- Purpose: one of two equal outer plates of a tiny frame's upright wall, on either side of a 0.023 mm film. The frame holds a bending piezo blade at its rear and a hinge at its nose.
- Datum: front face of the rear cross wall, at mid-height; x forward.
- Cross walls: the rear one is 0.1 mm thick and lies behind x = 0. The nose wall runs from x = 11.83 to 11.97. Each has a central slot 0.85 mm high and 0.32 mm wide for the finished wall.
- Top and bottom plates lie 1.7 mm apart and meet the wall's edges.
- Blade root: potted against the wall from x = 0 to 1.0.
- Upright posts, 0.3 mm in diameter, stand against the wall at x = 2.0 and 10.1.
- Load: 0.064 N sideways at the nose, 0.7 mN·m at the root. Any bending is lost camera travel.
- The blade carries 280 V, 0.6 mm away.
- Room: up to 1.2 mm ahead of the nose wall. 40 a year.

Stiffness for little mass decides the material. Aluminium 5052-H32 foil has 70 GPa, about seven times a phenolic sheet. At 0.1 mm, two skins and the film make 0.223 mm and enter the 0.32 mm slots with room for glue. The foil is laser-cut, then anodised to 5 µm. At 30 to 40 V/µm the oxide stands only 150 to 200 V, so it is no guard against the blade's 280 V: the potting at the root and the 0.6 mm gap ahead of it must insulate.

The body is 1.7 mm high and fills the space between the top and bottom plates. A tab 0.7 mm high at each end passes through its cross wall. The rear one is 0.25 mm long. The front one stands 0.93 mm beyond the nose wall, and its corners are chamfered by 0.15 mm to find the slot.

Three windows, each 1 mm high, take out 6.9 mm², or 1.8 mg a skin. They leave 0.35 mm strips along both edges. The metal stays whole at the potted root and at both posts, where glue needs a face.

The model, in CadQuery:

```python
"""Spine skin, drawn flat: x forward, y down, z through its thickness. The brief's datum lies at x = -6.4."""

import cadquery as cq

SKIN = 0.1
FILM = 0.023
ADHESIVE = 0.01  # sheet adhesive on each of the nose wall's two skins, part of that wall's thickness
HINGE_SKIN = 0.05 + ADHESIVE
HINGE_LAMINATE = 2 * HINGE_SKIN + FILM
FRAME_H = 1.7
FRAME_REAR = -6.4
TAB_H = 0.7
NOSE_TAB = 1
REAR_TAB = 0.25
WINDOW_H = 1
SPINE_WINDOWS = ((-3.7, 0), (0.6, 3.1), (4.3, 5))
PAN_X = 5.5
NOSE_REAR = PAN_X - HINGE_LAMINATE / 2


def span(x0, x1, height):
    """A rectangle of skin from x0 to x1, centred on y = 0."""
    return cq.Workplane("XY", origin=(x0, 0, 0)).box(
        x1 - x0, height, SKIN, centered=(False, True, False)
    )


def spine_blank():
    tabs = span(FRAME_REAR - REAR_TAB, PAN_X + NOSE_TAB, TAB_H)
    tabs = tabs.faces(">X").edges("|Z").chamfer(0.15)
    return span(FRAME_REAR, NOSE_REAR, FRAME_H).union(tabs)


result = spine_blank()
for x0, x1 in SPINE_WINDOWS:
    result = result.cut(span(x0, x1, WINDOW_H))
```
